Both ends of a crane's boom are open after sawing and need closing once the work inside is done.

- Boom: steel box tube, 177.8 mm wide and 228.6 mm high, wall 6.35 mm, outside corners rounded to 12.7 mm, ends sawn square.
- At one end two 10 mm plates inside the tube finish flush with its edge, so nothing can reach in there.
- The closed end must be smooth to the touch, with no ledge beyond the tube's faces to gather dust.
- The pivots lie inboard of both ends, so no working load passes through.
- It stays in place for the crane's 20 years, in a dry, dusty workshop. Any welds follow AWS D14.1.
- Needed: 300 a year, two to a crane.

With no load to carry, a plain flat plate of S235 is enough. It butts against the sawn edge, because the plates inside leave no room for one that is let in.

The outline repeats the tube's: 177.8 × 228.6 mm with 12.7 mm corners. The seam can then be bevelled, filled and dressed flush, which leaves no ledge. A larger plate would leave a rim for dust.

I make it 6 mm thick, close to the tube's 6.35 mm wall, so the arc heats both sides of the seam about alike. It is laser cut in one pass, has no holes, and is the same at both ends. Paint covers it with the boom.

The model, in build123d:

```python
"""Boom end plate."""

from math import ceil, sqrt
from types import SimpleNamespace
from build123d import *

BOOM_Z, FLANGE_Z = 3588, 3194
ARM_TOP = 3535
WELD_GAP = 0.2  # off the diameter of a round piece that is welded into a hole
LEAD_IN, EDGE_BREAK = 1, 0.5
FLANGE_T = 25
HEAD_H = 347  # with its dust cap
BOOM_W, BOOM_H = 7 * IN, 9 * IN
ARM_W = ARM_H = 5.5 * IN
TUBE_WALL, END_T = IN / 4, 6
TUBE_R = 2 * TUBE_WALL
SPOT_DEPTH = 1
COLLAR_DROP = 37
HOUSING_H = 273
HOUSING_HOLE = 152  # in the boom
MAIN = SimpleNamespace(
    neck=140, outside=220,
    hole=125,  # in the boom, which sits on the neck ring
    neck_lead=3.5, seat_lead=2.75,  # a side, ISO 6194's lead-ins for the seals' lips
    seat=120, cup=180, width=38, cup_w=29, cage_room=173,  # ISO 355 bearing 32024 X
    spread=236, waist=118, bore=70, inside=150,
    seal_w=15, sleeve_h=34,  # lip seal 140 x 180 x 15 of DIN 3760's form A
    inner_seal=160,  # DIN 3760 lip seal 120 x 160 x 12
    thread=115, nut_d=148, nut_h=24, clamp_r=65.5,  # ISO 261 M115 x 2
    clip=SimpleNamespace(shaft=108, groove=103.25, slot=3.05, land=7, t=2.77, back=10, lug=10, eye=3.2),  # ASME B18.27, 4 1/4 in
    boss_pad=106.5, nipple_pad=108.5, brakes=(90, 150), brake_rows=(0,),  # angles, and heights from the track's middle
)
ELBOW = SimpleNamespace(
    neck=110, outside=HOUSING_HOLE - WELD_GAP,
    hole=90,  # in the arm, which sits on the spindle's head
    neck_lead=2.75, seat_lead=2.25,  # a side, ISO 6194's lead-ins for the seals' lips
    seat=85, cup=130, width=29, cup_w=22, cage_room=125,  # ISO 355 bearing 32017 X
    spread=231, waist=83, bore=50, inside=112,
    seal_w=12, sleeve_h=18,  # DIN 3760 lip seal 110 x 130 x 12
    inner_seal=120,  # DIN 3760 lip seal 85 x 120 x 12
    thread=80, nut_d=120, nut_h=22, clamp_r=50,  # ISO 261 M80 x 2
    clip=SimpleNamespace(shaft=75, groove=72, slot=2.65, land=4.5, t=2.5, back=7, lug=8.4, eye=3),  # DIN 471
    boss_pad=72.5, nipple_pad=75, brakes=(90,), brake_rows=(-31, 31),  # one above the other, with room for torch and spanner
)
CONE_FIT = -0.02
SHANK_FIT = 0.06  # H7/r6 in tube and doublers
BLEND_R = 40  # from shank to cone seat, where the moment is greatest
SLEEVE_PLAY = 0.1
SEAL_GAP = 4  # between outer seal and cone
GREASE_ROOM, INNER_SEAL_W = 22, 12  # each nipple feeds its own bearing, and the brake stays dry
TRACK_FIT = -0.2  # the low end of h11 under the inner seals, so that a cone passes without scoring their tracks
RELIEF_W = 4
TAKE_UP = 2
BACK_OFF = 1.5  # a nut that comes loose stops here, on its circlip
NIPPLE_IN = 16
PLUG_IN_BOSS = 4
SPINDLE_HEAD_T = 9
MOUTH_STEP = 2
COVER_CIRCLE = 142
DUST_T = 6
DUST_CIRCLE = 200
HEAD_Z = FLANGE_Z + FLANGE_T
COVER_Z = BOOM_Z - COLLAR_DROP + HOUSING_H
DUST_Z = HEAD_Z + HEAD_H - DUST_T
for pivot in (MAIN, ELBOW):
    pivot.shank = pivot.hole + SHANK_FIT
    pivot.blend_l = sqrt(BLEND_R ** 2 - (BLEND_R - (pivot.shank - pivot.seat - CONE_FIT) / 2) ** 2)
    pivot.mouth = SEAL_GAP + pivot.seal_w + LEAD_IN
    pivot.spacer_h = SEAL_GAP + pivot.width - pivot.cup_w
    pivot.entry = pivot.cup + 2 * LEAD_IN
    pivot.track = pivot.seat + TRACK_FIT
    pivot.seal_floor = pivot.width + GREASE_ROOM + INNER_SEAL_W
    pivot.slide_from = pivot.spread - pivot.width - TAKE_UP
    pivot.nut_at = pivot.spread + pivot.sleeve_h
    pivot.thread_from = pivot.nut_at - TAKE_UP
    pivot.relief_from = pivot.thread_from - RELIEF_W
    pivot.thread_to = pivot.nut_at + pivot.nut_h + BACK_OFF
    pivot.end = ceil(pivot.thread_to + pivot.clip.slot + pivot.clip.land)
    pivot.nipples = (pivot.width + NIPPLE_IN, pivot.spread - pivot.width - NIPPLE_IN)
    pivot.plug_l = pivot.boss_pad + PLUG_IN_BOSS - pivot.waist / 2
    pivot.cap_seat = pivot.bore + MOUTH_STEP
    pivot.cap_circle = (pivot.hole + pivot.bore) / 2
MAIN.z, MAIN.way = DUST_Z - MAIN.mouth, -1
ELBOW.z, ELBOW.way = BOOM_Z - COLLAR_DROP + ELBOW.mouth, 1
for pivot, gap, depth in ((MAIN, BOOM_Z - MAIN.z, BOOM_H), (ELBOW, ELBOW.z - ARM_TOP, ARM_H)):
    pivot.ring_h = gap + SPOT_DEPTH
    pivot.head_at = SPOT_DEPTH - gap - depth
    pivot.back = pivot.head_at - SPINDLE_HEAD_T
    pivot.neck_ring = pivot.ring_h, pivot.hole + 2 * EDGE_BREAK, ceil(pivot.blend_l)  # from the first cone to the tube, clear of the blend
    pivot.sleeve = pivot.sleeve_h, pivot.seat + SLEEVE_PLAY + 2 * LEAD_IN, LEAD_IN  # from the second cone to the nut
MAIN.top, MAIN.screw_circle = MAIN.mouth, DUST_CIRCLE
ELBOW.top, ELBOW.screw_circle = COVER_Z - ELBOW.z, COVER_CIRCLE
w = BOOM_W
h = BOOM_H

with BuildPart() as plate:
    with BuildSketch(Plane.YZ):
        RectangleRounded(w, h, TUBE_R)
    extrude(amount=END_T)

result = plate.part
```
